- Carries the fixed, wound core of a small torque motor on the customer's spindle. It takes the core's torque and heat.
- Datum: the core's rear face. Forward is positive.
- Core: 0 to +22 mm, plain bore 14.3 mm, 27.6 mm outside. Magnets turn 0.4 mm outside it, so it must run true to the spindle.
- An insulating ring of 15.3 mm bore lies against each core face. Coil ends beyond it keep outside 15.8 mm.
- Spindle: 11 mm carbon steel, with a shoulder at -3 mm. A 2 x 14 mm cross pin, sunk 0.2 mm into that shoulder, has its axis at -2.2 mm.
- A 12.3 mm clamp ring presses rearward on a face at +21.6 mm. The hub may reach +24 mm.
- Load: 0.45 N·m either way, and 10 W of heat at up to about 100 °C.
- Damp air, no shed rust.
- 500 a year.

The core must run true to the spindle, so bore and core seat are turned from bar in one chucking. I use 430 stainless: it needs no plating, and grows with the steel spindle.

The seat is 14.2 mm, which leaves 0.05 mm all round for epoxy. That gap would let the core sit 0.05 mm off centre, so a jig centres it while the epoxy cures. Peak torque shears that bond at only 0.07 MPa. The core stops on a 15 mm rear flange, which gives a 0.35 mm ledge and still clears the insulating ring. A 1 mm relief in the corner lets the core sit flat.

The flange is 3 mm long, to meet the spindle's shoulder. A slot 2.02 mm wide and 2 mm deep is milled across it for the pin, which bears at about 0.45 / (2 x 0.00625) = 36 N a side. The slot's edges are chamfered by 0.3 mm, so the pin finds its way in.

At the front, a 12.5 mm counterbore, 1.7 mm deep, gives the clamp ring its step.

CAD program (CadQuery, mm):

```python
"""Hub. Its axis is z, with forward toward +z. z = 0 is the hub's front face, so the core's rear face lies at z = -23.3.

CORE_AT and HUB_AT are depths behind the rotor's front face.
"""

import math
import cadquery as cq

LEAD_IN, LEAD_IN_ANGLE = 0.5, 15
EDGE = 0.1
REAR_EDGE = 0.3
CORE_AT = 1.6
CORE_L = 22.0  # stacked to height and baked between stops: a sheet more or less holds it to +-0.2
HUB_D, HUB_AT, HUB_BORE = 14.2, 0.3, 11.0  # the bore is H7, for the host's spindle
MOUTH_D, MOUTH_L = 12.5, 1.7
FLANGE_D, FLANGE_L, RELIEF_W, RELIEF_D = 15.0, 3.0, 1.0, 13.9  # the core stops on the rear flange
DRIVE_W, DRIVE_L = 2.02, 2.0  # a slot across the flange takes the spindle's cross pin, ISO 2338 2 x 14, which clocks the stator and bears its torque
SEAT_L = CORE_AT - HUB_AT + CORE_L
HUB_L = SEAT_L + FLANGE_L
LEAD_IN_RISE = LEAD_IN * math.tan(math.radians(LEAD_IN_ANGLE))

seat, bore, mouth, flange = HUB_D / 2, HUB_BORE / 2, MOUTH_D / 2, FLANGE_D / 2
hub = (
    cq.Workplane("XZ")
    .polyline([
        (mouth, 0), (mouth, -MOUTH_L), (bore + EDGE, -MOUTH_L), (bore, -MOUTH_L - EDGE),
        (bore, REAR_EDGE - HUB_L), (bore + REAR_EDGE, -HUB_L), (flange - EDGE, -HUB_L), (flange, EDGE - HUB_L),
        (flange, -SEAT_L), (RELIEF_D / 2, -SEAT_L), (RELIEF_D / 2, RELIEF_W - SEAT_L), (seat, RELIEF_W - SEAT_L),
        (seat, -LEAD_IN), (seat - LEAD_IN_RISE, 0),
    ])
    .close()
    .revolve(360, (0, 0, 0), (0, 1, 0))
)
drive = (
    cq.Workplane("YZ", origin=(0, 0, -HUB_L))
    .polyline([
        (-DRIVE_W / 2 - REAR_EDGE, 0), (DRIVE_W / 2 + REAR_EDGE, 0), (DRIVE_W / 2, REAR_EDGE),
        (DRIVE_W / 2, DRIVE_L), (-DRIVE_W / 2, DRIVE_L), (-DRIVE_W / 2, REAR_EDGE),
    ])
    .close()
    .extrude(FLANGE_D, both=True)
)

result = hub.cut(drive)
```
